Under each motor of an outdoor drone, a light sits in a round housing closed from below by a plastic lens. Rain running down the housing must not enter at the joint. The housing's rim is 70 mm across and 3 mm wide; the lens has a matching shoulder 1.4 mm below it, and a lip that rises inside the rim with a 0.6 mm radius at its root. On one side, where the housing is cut flat 31 mm from its centre, a neck 27 mm wide joins it to its arm and breaks the rim, and the space behind the lens should breathe there. Three small radial screws hold the lens, so it can't be pressed up hard. The lens comes off for repairs. Needed: 400 a year.

The screws are radial and don't pull the joint shut, so the seal must be soft. Closed-cell foam sheet, 2 mm thick, is squeezed to the 1.4 mm gap, by 30%, and needs little force. It also follows small errors in both faces.

The ring is 70 mm outside, flush with the round of the housing, and 2.4 mm wide. That is 0.6 mm less than the rim, so its inner edge keeps clear of the radius at the root of the lens's lip and lies flat.

Toward the arm I cut out a gap 28.6 mm wide, 0.8 mm more than the neck on each side. The neck fills all but a 0.8 mm slit at each side. The housing shelters these slits from above, and moist air can leave there. Beside them the ring's two ends stand out past the housing's flat by up to 0.9 mm; at least 1.5 mm of their width is still squeezed. A flat outline like this needs no tool: it is laser-cut from sheet.

The part in build123d (millimetres):

```python
"""Lens gasket. Sheds the rain that runs down the pod; under the neck the lens stays open, to breathe."""

from build123d import *

POD_D = 70
POD_WALL = 3
NECK_HALF = 13.5
LENS_GASKET_T = 2
LENS_BLEND = 0.6


def slab(xs, ys, zs, mode=Mode.ADD):
    """A block between two values of each of x, y and z."""
    with Locations((sum(xs) / 2, sum(ys) / 2, sum(zs) / 2)):
        Box(*(abs(b - a) for a, b in (xs, ys, zs)), mode=mode)


def both(half):
    return -half, half


def tube(d, wall, length):
    with BuildPart() as part:
        with BuildSketch():
            Circle(d / 2)
            Circle(d / 2 - wall, mode=Mode.SUBTRACT)
        extrude(amount=length)
    return part.part


with BuildPart() as part:
    add(tube(POD_D, POD_WALL - LENS_BLEND, LENS_GASKET_T))
    slab((-POD_D, 0), both(NECK_HALF + 0.8), (0, LENS_GASKET_T), Mode.SUBTRACT)

result = part.part
```
